- Joins both ends of an open toothed belt (GT2, 2 mm pitch, 6 mm wide) to the carriage that it pulls. Three per machine, 450 a year.
- Datum: a flat mounting face on the carriage. Two M3 screws come through it, 11 mm to either side of the middle, and enter the anchor by 5 to 6 mm.
- The belt runs parallel to this face, 5 to 11 mm out from it, teeth down. Its back is 0.8 mm thick, and the underside of the back lies 4.24 mm above the screws' axes.
- The belt's return run passes under the anchor, teeth up. It rises toward the idler pulley, and at that end of the travel its tooth tips come to 4.8 mm below the screws' axes.
- A fixed beam stands 13 mm out from the mounting face, and the anchor slides along it. On two of the three beams, a home sensor stands 0.6 mm proud near one end of the travel. The anchor is its target, and it senses aluminium within 0.8 mm.
- A steel cap, 30 x 11.8 x 1.5 mm, presses the belt down. Its two M3 screws are 5 mm to either side of the middle, 2.8 mm out.
- Belt pull: 20 N of tension, plus 36 N if the motor stalls.
- Dry, room temperature.

Both belt ends must hold 20 + 36 = 56 N without slipping. The anchor therefore grips by teeth: a 30 x 12 x 9 mm block of 6061-T6, milled, tapped and anodised.

- **Grooves:** fifteen at 2 mm pitch, 1.2 mm wide and 0.8 mm deep. Each belt end gets seven, so a tooth carries 56/7 = 8 N.
- **Seat:** it lies 0.76 mm below the block's top. The belt's 0.8 mm back so stands 0.04 mm proud, and the cap squeezes it before it meets the block. The teeth cannot climb out.
- **Depth:** 12 mm leaves 1 mm to the fixed beam and 1 - 0.6 = 0.4 mm to the home sensor, within its 0.8 mm. The seat starts 5 mm from the mounting face, where the belt's edge runs, and the solid strip beside it holds the cap's threads.
- **Threads:** the mounting threads at ±11 mm and the cap's at ±5 mm run at right angles, with 3 mm of metal between them.
- **Height:** the top lies 5 mm above the screws' axes, but the underside only 4 mm below them. A block 10 mm high, centred on the screws, would rub on the return run's teeth near the idler by 5 - 4.8 = 0.2 mm; at 9 mm, the anchor clears them by 4.8 - 4 = 0.8 mm.

The model, in CadQuery:

```python
"""Belt anchor."""

import cadquery as cq

BLOCK_H = 13
BELT_PITCH, BELT_W, BELT_T, BELT_OFF = 2, 6, 0.8, 5
PULLEY_D = 12.2
ANCHOR_L = 30
ANCHOR_W = 12
ANCHOR_H = 9  # the underside clears the belt's return run
ANCHOR_TOP = 5  # over the mounting screws' axes
ANCHOR_SCREWS, CAP_SCREWS, CAP_Y = (-11, 11), (-5, 5), 2.8
ANCHOR_Z = PULLEY_D / 2 + BELT_T - ANCHOR_TOP - 0.04  # over the pulleys' axes; the cap squeezes the belt
ANCHOR_LAND, ANCHOR_SEAT, ANCHOR_GROOVES, TOOTH_H = BLOCK_H - BELT_OFF - BELT_W / 2, PULLEY_D / 2 - ANCHOR_Z, 15, 0.8
GROOVE_D = 1.2

seat = cq.Workplane("XY", origin=(0, ANCHOR_LAND, ANCHOR_SEAT)).box(
    ANCHOR_L, ANCHOR_W, BELT_T, centered=(True, False, False)
)
grooves = (
    cq.Workplane("XY", origin=(0, ANCHOR_LAND + ANCHOR_W / 2, ANCHOR_SEAT))
    .rarray(BELT_PITCH, 1, ANCHOR_GROOVES, 1)
    .rect(GROOVE_D, ANCHOR_W)
    .extrude(-TOOTH_H)
    .edges("|Z")
    .fillet(0.55)
)

anchor = (
    cq.Workplane("XY", origin=(0, 0, ANCHOR_TOP - ANCHOR_H))
    .box(ANCHOR_L, ANCHOR_W, ANCHOR_H, centered=(True, False, False))
    .cut(seat)
    .cut(grooves)
    .copyWorkplane(cq.Workplane("XY", origin=(0, 0, ANCHOR_TOP)))
    .pushPoints([(x, CAP_Y) for x in CAP_SCREWS])
    .hole(3)
    .copyWorkplane(cq.Workplane("XZ"))
    .pushPoints([(x, 0) for x in ANCHOR_SCREWS])
    .hole(3)
)

result = anchor
```
